Inside the metal nose of a network module, this part turns a bare cavity into an RJ45 socket. Sizes in mm: x from the centreline, y inwards from the cage's stop, z up.
- Cavity 11.9 wide, mouth y -18, roof z 11.15. At y -5.6 the roof steps down to z 10.0.
- Its floor, z 2.95 at the mouth and rising 0.5 degrees inwards, has a trough 9.2 wide, from z 2.0 at the mouth rising 5 degrees inwards, with two windows at x ±3.0 to ±4.4, y -17.2 to -16.1. Ribs at y -5.1, up to z 3.6, close the floor's rear corners.
- The plug slides on z 4.35 and must stop at y -9.5.
- Eight spring contacts, 0.45 thick at 1.02 pitch, flex upright between z 2.5 and 6.2. Their heels must be fixed near y -6.5.
- Board: underside z 4.5, front edge y -8.1, 9.6 wide.
- Goes in from the mouth and stays in. Insulating, flame-retardant, 200,000 a year.

Insulation, slots at 1.02 mm pitch and snap barbs call for an injection moulding; I use PA6 V0. It won't stand a reflow oven, so the contacts are soldered separately.

A keel fills the sloping trough and leaves 0.5 mm under the contacts. The grooves are 0.55 mm wide, which gives each contact 0.05 mm a side and leaves 0.47 mm of plastic between neighbours. As moulded, all grooves are open at the top, along the pull.

Two cheeks at y -9.5 stop the plug. They run back to within 0.1 mm of the roof's step, draft included, so a hard push goes into the metal nose. Two barbs ramp up over the floor and drop into the windows with 0.2 mm of room to the front.

Shelves at z 4.5 carry the board's front. Between the two rows of tails the ribs are melted down over the contacts' heels, which fixes all eight in one stroke.

The model, in FreeCAD:

```python
"""Jack insert."""

from math import radians, tan

import FreeCAD as App
import Part
from FreeCAD import Vector

GAP, FIT, PLAY = 0.05, 0.1, 0.15  # at seams; round mouldings; at running fits
DRAFT = 0.5
FACE = -18
BELLY = 2.25
WALL = 0.8
FLOOR = 2.95
JACK_W, JACK_H, JACK_Z = 11.9, 6.8, 4.35
CATCH_Y = FACE + 2.4
PLUG_STOP, APRON_Y = CATCH_Y + 6.1, -13.6
TROUGH_Z, TROUGH_SLOPE, KEEL_X, KEEL_T = 2, 5, 4.5, 0.5  # the insert's keel sinks the contacts' elbows under the plug
COMB_T = 1.3
COMB_Z = 6.2
JACK_BACK = -5.6
INSERT_BACK = -5.1
BARB_X, BARB_L, BARB_H, BARB_ROOM = (3.1, 4.3), 0.8, 0.45, 0.2
GROOVE_W, STAKE_Y = 0.55, (-6.9, -6.25)  # the ribs are staked over the heels
CONTACT_PITCH = 1.02
CONTACT_Y = (-17.25, -9.1)
BEAM = 0.36
TAIL_Y = (-7.2, -5.95)
TAILS = [((3.5 - i) * CONTACT_PITCH, TAIL_Y[i % 2]) for i in range(8)]  # contacts 1 to 8
POCKET_Y = (FACE + WALL, -10.2)
BOARD_Z = BELLY + 2.25
BOARD_NOSE_W = 9.6
CHEEK_X = (TAILS[0][0] + GROOVE_W / 2, BOARD_NOSE_W / 2 + PLAY, JACK_W / 2 - FIT)
SLOPE = tan(radians(DRAFT))


def sides(x0, x1):
    """A span in x, and its mirror image."""
    return [(x0, x1), (-x1, -x0)]


def block(x, y, z):
    """A box over three spans."""
    return Part.makeBox(x[1] - x[0], y[1] - y[0], z[1] - z[0], Vector(x[0], y[0], z[0]))


def across(outline, x):
    """A side view, extruded over a span in x."""
    points = [Vector(x[0], y, z) for y, z in outline]
    return Part.Face(Part.makePolygon(points + points[:1])).extrude(Vector(x[1] - x[0], 0, 0))


def along(outline, y):
    """A front view, extruded over a span in y."""
    points = [Vector(x, y[0], z) for x, z in outline]
    return Part.Face(Part.makePolygon(points + points[:1])).extrude(Vector(0, y[1] - y[0], 0))


def jack_floor(y):
    """Height of the nose's drafted floor."""
    return FLOOR + (y - FACE) * SLOPE


def trough(y):
    """Height of the sloping trough in that floor."""
    return TROUGH_Z + (y - FACE) * tan(radians(TROUGH_SLOPE))


def groove_floor(y):
    return trough(y) + KEEL_T


def over(floor, ys, z):
    """The side view of what lies between a sloping face and a level."""
    return [*[(y, floor(y)) for y in ys], (ys[-1], z), (ys[0], z)]


def grooves():
    """The room in which the contacts flex."""
    outline = over(groove_floor, (CONTACT_Y[0] - PLAY, TAIL_Y[1] + BEAM / 2 + GAP), COMB_Z)
    return [across(outline, (x - GROOVE_W / 2, x + GROOVE_W / 2)) for x, _ in TAILS]


(cheek, wing, half), ends, comb = CHEEK_X, (FACE + FIT, INSERT_BACK), PLUG_STOP + COMB_T
back, barb = JACK_BACK - GAP, POCKET_Y[0] + BARB_ROOM

body = across(over(jack_floor, ends, JACK_Z), (-half, half))
body = body.fuse(across(over(trough, ends, JACK_Z), (-KEEL_X, KEEL_X)))
for x in sides(half - PLAY, half):
    body = body.cut(block(x, (ends[0], APRON_Y), (0, JACK_Z)))

# Two barbs snap into the nose's floor, and two shelves carry the board
for x in sides(*BARB_X):
    body = body.fuse(
        across([(barb, trough(barb)), (barb, trough(barb) - BARB_H), (barb + BARB_L, trough(barb + BARB_L))], x)
    )
for x in sides(cheek + GROOVE_W, half):
    body = body.fuse(block(x, (comb, INSERT_BACK), (JACK_Z, BOARD_Z)))

# Two cheeks stop the plug and bear on the step in the nose's roof; the comb lies between them
height = JACK_H - PLAY
top, lean = JACK_Z + height, height * SLOPE
stop = across(
    [(PLUG_STOP, JACK_Z), (back, JACK_Z), (back - lean, top), (PLUG_STOP + lean, top)], (cheek, half)
).common(
    along([(cheek, JACK_Z), (half, JACK_Z), (half - lean, top), (cheek + lean, top)], (PLUG_STOP, back))
)

# The draft rounds the inner corner of each cheek into a quarter cone
corner = Vector(wing, comb, JACK_Z)
round_corner = Part.makeCone(0, lean, height, corner, Vector(0, 0, 1), 90)
round_corner.rotate(corner, Vector(0, 0, 1), -90)
stop = stop.cut(across([(comb, JACK_Z), (back, JACK_Z), (back, top), (comb - lean, top)], (cheek, wing)))
stop = stop.cut(along([(cheek, JACK_Z), (wing, JACK_Z), (wing + lean, top), (cheek, top)], (comb, back)))
stop = stop.cut(round_corner).removeSplitter()

body = body.fuse(stop).fuse(stop.mirror(Vector(0, 0, 0), Vector(1, 0, 0)))
body = body.fuse(block((-cheek, cheek), (PLUG_STOP, comb), (JACK_Z, COMB_Z))).removeSplitter()

# Each groove lets its contact flex; between the rows of tails the ribs are melted down over the heels
body = body.cut(grooves())
body = body.fuse(across(over(lambda y: groove_floor(y) + BEAM, STAKE_Y, JACK_Z), (-cheek, cheek)))

result = body.removeSplitter()
Part.show(result)
```
